Cover the lowest 200 mm of an exoskeleton's back unit and guide its battery. Ten a year. Heights are from the unit's foot, depths rearward from the chassis' front face.

The chassis is 1.5 mm sheet, 136 wide, with an M4 nut in each side at height 66, depth 17. The battery, 112 high, 132 wide and 36 thick, lies on the sheet from height 78 and slides in from the left until flush, 75 from the middle. It has a groove along its upper end and a sprung catch at its lower left. At 200 an upper cover carries on, 150 wide and 54 deep outside, with a 2 mm wall.

Below 40 the leg arms swing out through both sides, to a depth of 15. With the hips set narrow, a 16 mm rod above each arm comes in too, and the circlip on its end reaches height 62 and a depth of 4.5. Behind the arms a plate 136 wide lies at depths 16 to 22, from 3 below the foot to height 41; it tapers to less than 110 where it passes the foot. Cables leave by the foot. It will be leant on in chairs and wiped down.

The battery decides the inside. Two guide walls stand 0.4 mm off the pack's ends and two ribs 0.4 mm behind it, so it slides freely. That play lets it rattle, so the upper guide needs a strip of 1 mm foam tape. A key, 3 mm wide, reaches 2 mm into its groove and stops it going in turned over. The catch springs into a small window in the lower guide. Both guides run back to the rear wall. If they ended just behind the pack, 9 to 12 mm short of that wall, each would hang from the left side and from two rib corners of 2 x 2 mm, which a knock of the pack can snap.

Walls, guides and key in one shell suit printing in PA12, where ten pieces need no mould. The wall is 2 mm, painted outside.

One M4 screw a side holds the foot. At the top, a tongue 80 mm wide reaches nearly 8 mm under the upper cover, so the seam needs no screws. The shell grows from 45 mm deep at the foot to 54 at the seam, where it meets its neighbour flush. Notches in both sides clear the arms, and the foot is open for the cables and the plate. The notches go up to height 64, 2 mm past the rods' circlips: at 60 they would clear the rods, which reach 58 when a leg swings fully out, but catch the circlips by nearly 2 mm.

The part in FreeCAD (millimetres):

```python
"""Lower back cover. X runs up from the foot, Y to the left and Z rearward from the chassis' front face."""

import math

import FreeCAD as App
import Part
from FreeCAD import Vector

CLEAR = {3: 3.4, 4: 4.5, 5: 5.5, 6: 6.6}  # ISO 273 medium
WALL = 2  # printed covers
BACK_L = 506
BACK_NOSE = 30
BACK_W = 150
BACK = [(0, 72, 45), (30, 74, 47), (80, 75, 51), (200, 75, 54), (330, 75, 54), (400, 75, 52), (450, 74, 48), (BACK_L + 2, 74, 44)]  # x, half width, depth
BACK_SEAM = 200  # the cover is printed in two lengths
BACK_TONGUE = (8, 80, 49.4)  # of the lower length, under the upper: reach, width, its underside
BATTERY_X, BATTERY, BATTERY_PLAY = 78, (112, 132, 36), 0.4
BACK_SCREW_X, BACK_SCREW_Z, FOOT_RECESS = 66, 17, (8, 73, 8, 34)
ARM_NOTCH, LOOM_NOTCH = [(-1, 17.5), (42, 17.5, 6), (64, 4, 3), (64, -1)], (116, 33)  # in the cover's foot; the arms' notch clears the rods' circlips too
SPINE_T = 1.52
SPINE_W = 136


def section(x, half, depth, mid, slope):
    """The outline across X at x: half wide to each side at height mid, up to depth high and nearly square. It leans in from mid by slope, the draft."""
    high, power = depth - mid, 7
    lean = min(slope * high, 0.6 * half)
    fine = []
    for k in range(401):
        t = k * math.pi / 400
        rise = abs(math.sin(t)) ** (2 / power) if 0 < k < 400 else 0
        across = math.copysign(abs(math.cos(t)) ** (2 / power), math.cos(t))
        fine.append(Vector(x, (half - lean * rise) * across, mid + high * rise))
    run = [0]
    for a, b in zip(fine, fine[1:]):
        run.append(run[-1] + (b - a).Length)
    points = [fine[0]]
    for k in range(1, 12):
        s = run[-1] * k / 12
        i = sum(r <= s for r in run) - 1
        points.append(fine[i] + (fine[i + 1] - fine[i]) * ((s - run[i]) / (run[i + 1] - run[i])))
    points.append(fine[-1])
    first, last = [Vector(0, -lean, way * high).normalize() * (run[-1] / 12) for way in (1, -1)]

    # poles of the cubic spline through the points, one knot at each, with these end tangents
    poles = [points[0], points[0] + first * (1 / 3), *points[1:-1], points[-1] - last * (1 / 3), points[-1]]
    for _ in range(40):
        for i in range(1, 12):
            a, c = 1 / 4 if i == 1 else 1 / 6, 1 / 4 if i == 11 else 1 / 6
            poles[i + 1] = (points[i] - poles[i] * a - poles[i + 2] * c) * (1 / (1 - a - c))
    curve = Part.BSplineCurve()
    curve.buildFromPolesMultsKnots(poles, [4] + [1] * 11 + [4], [float(k) for k in range(13)], False, 3)
    return Part.Wire([curve.toShape(), Part.makeLine(points[-1], points[0])])


def rounded(row, depth):
    """Rows that close an end over depth: flat, with an edge of that radius."""
    x, w, high = row
    out = []
    for f in (0.12, 0.2, 0.3, 0.4, 0.5, 0.6, 0.7, 0.8, 0.87, 0.93, 0.97, 0.99, 1):
        edge = abs(depth) * (1 - f)
        out.append((x + depth * (1 - math.sqrt(1 - f * f)), w - edge, high - edge))
    return out


def even(rows):
    """Rows at even steps, on curves that pass through the given ones and never overshoot them: a loft through uneven sections bulges."""
    steps = [math.hypot(b[0] - a[0], max(abs(b[1] - a[1]), abs(b[2] - a[2]))) for a, b in zip(rows, rows[1:])]
    rates = [[(v - u) / h for u, v in zip(a, b)] for a, b, h in zip(rows, rows[1:], steps)]
    slopes = [rates[0], *([2 * p * q / (p + q) if p * q > 0 else 0 for p, q in zip(a, b)] for a, b in zip(rates, rates[1:])), rates[-1]]
    out, count = [], min(max(round(sum(steps) / 15), 20), 40)
    for i in range(count):
        s, k = i * sum(steps) / (count - 1), 0
        while k < len(steps) - 1 and s > steps[k]:
            s, k = s - steps[k], k + 1
        t, h = s / steps[k], steps[k]
        out.append([(1 + 2 * t) * (1 - t) ** 2 * a + t * (1 - t) ** 2 * h * p + t * t * (3 - 2 * t) * b + t * t * (t - 1) * h * q for a, b, p, q in zip(rows[k], rows[k + 1], slopes[k], slopes[k + 1])])
    return out


def laid(rows, wall):
    if wall:
        inner = []
        for k, (x, w, depth) in enumerate(rows):
            a, b = rows[max(k - 1, 0)], rows[min(k + 1, len(rows) - 1)]
            grow = [wall * math.hypot(1, (b[i] - a[i]) / (b[0] - a[0])) for i in (1, 2)]
            inner.append((x, w - grow[0], depth - grow[1]))
        rows = inner
    first, last = rows[0], rows[-1]
    foot = rounded((first[0] + wall, *first[1:]), 8 - wall)
    nose = rounded((last[0] - wall, *last[1:]), wall - BACK_NOSE)
    return even([*foot, *rows[1:-1], *nose[::-1]])


def body(rows, wall=0.0, draft=0.5):
    """A smooth solid along X through rows (x, half width, depth), flat at the front.
    With wall: the room inside, which reaches 1 past the front, so that the shell is the one less the other."""
    rows = laid(rows, wall)
    mid = -1 if wall else 0
    wires = []
    for k, r in enumerate(rows):
        a, b = rows[max(k - 1, 0)], rows[min(k + 1, len(rows) - 1)]
        steep = min(math.hypot(1, abs(b[1] - a[1]) / (b[0] - a[0])), 4)
        wires.append(section(*r, mid, math.tan(math.radians(draft)) * steep))
    return Part.makeLoft(wires, True, False, False, 8)


BATTERY_SOCKET = (34, 9, 16)
BATTERY_Z = SPINE_T + BATTERY[2] / 2
BATTERY_END = SPINE_T - SPINE_W / 2 + BATTERY_SOCKET[1]  # its plug end; the other lies flush in the cover's left side
BATTERY_KEY = (2, 3, 28)  # a rib off the middle of the bay: height, width, z
LATCH_W = 16
LATCH_HEAD = (16, 8)
LATCH_Y = 71


def battery_key():
    """The bay's rib."""
    high, w, z = BATTERY_KEY
    return Part.makeBox(2 * high, BATTERY[1], w, Vector(BATTERY_X + BATTERY[0] - high, BATTERY_END, z - w / 2))


def recess(way, y, grow):
    """The foot's recess on one side, from y outward."""
    x0, x1, z0, z1 = FOOT_RECESS
    deep = BACK_W / 4
    corner = Vector(x0 - grow, y if way > 0 else -y - deep, z0 - grow)
    box = Part.makeBox(x1 - x0 + 2 * grow, deep, z1 - z0 + 2 * grow, corner)
    return box.makeFillet(5, [e for e in box.Edges if e.BoundBox.YLength > 1])


def arm_notch():
    corners = [Vector(c[0], -BACK_W, c[1]) for c in [(-1, -1), *ARM_NOTCH]]
    notch = Part.Face(Part.makePolygon([*corners, corners[0]])).extrude(Vector(0, 2 * BACK_W, 0))
    for x, z, r in ARM_NOTCH[1:3]:
        notch = notch.makeFillet(r, [e for e in notch.Edges if e.CenterOfMass.distanceToPoint(Vector(x, 0, z)) < 0.01])
    return notch


def back_cover():
    play, (length, _, depth) = BATTERY_PLAY, BATTERY

    solid = []  # what stands in the room
    for way in (1, -1):
        solid.append(Part.makeCylinder(6.5, BACK_W / 2, Vector(BACK_SCREW_X, way * SPINE_W / 2, BACK_SCREW_Z), Vector(0, way, 0)))
    for x in (BATTERY_X - play - WALL, BATTERY_X + length + play):  # the battery's guides, which run back into the rear wall
        solid.append(Part.makeBox(WALL, 2 * BACK_W, BACK_W, Vector(x, BATTERY_END, SPINE_T + play)))
    for y in (-42, 42):
        solid.append(Part.makeBox(length + 2, WALL, depth, Vector(BATTERY_X - 1, y - WALL / 2, SPINE_T + depth + play)))
    for way in (1, -1):
        solid.append(recess(way, SPINE_W / 2 + 0.5, 1.5))
    room = body(BACK, WALL)
    for s in solid:
        room = room.cut(s)

    cover = body(BACK).cut(room)
    for way in (1, -1):
        cover = cover.cut(recess(way, SPINE_W / 2 + 2.5, 0))
    cover = cover.cut(arm_notch())
    cover = cover.cut(Part.makeBox(length + 2 * play, BACK_W / 2, 1 + SPINE_T + depth + play, Vector(BATTERY_X - play, BACK_W / 4, -1)))
    cover = cover.fuse(battery_key())
    # the pack's barb springs into this window
    cover = cover.cut(Part.makeBox(2 * (play + WALL), LATCH_HEAD[1], LATCH_W + 2, Vector(BATTERY_X - play - WALL, LATCH_Y - LATCH_HEAD[1], BATTERY_Z - LATCH_W / 2 - 1)))
    cover = cover.cut(Part.makeBox(2 * FOOT_RECESS[0], LOOM_NOTCH[0], LOOM_NOTCH[1] + 1, Vector(-FOOT_RECESS[0], -LOOM_NOTCH[0] / 2, -1)))
    return cover.cut(Part.makeCylinder(CLEAR[4] / 2, 2 * BACK_W, Vector(BACK_SCREW_X, -BACK_W, BACK_SCREW_Z), Vector(0, 1, 0)))


def back_length(start, end):
    return back_cover().common(Part.makeBox(end - start, 2 * BACK_W, 2 * BACK_W, Vector(start, -BACK_W, -BACK_W)))


(reach, w, low), end = BACK_TONGUE, BACK_SEAM - 0.15
cover = back_length(-1, end)
corners = [(end - reach, low), (end + reach, low), (end + reach, low + WALL), (end, low + WALL), (end, low + WALL + 1.5), (end - reach, low + WALL + 1.5), (end - reach, low)]
tongue = Part.Face(Part.makePolygon([Vector(x, -w / 2, z) for x, z in corners])).extrude(Vector(0, w, 0))

result = cover.fuse(tongue).removeSplitter()
Part.show(result)
```
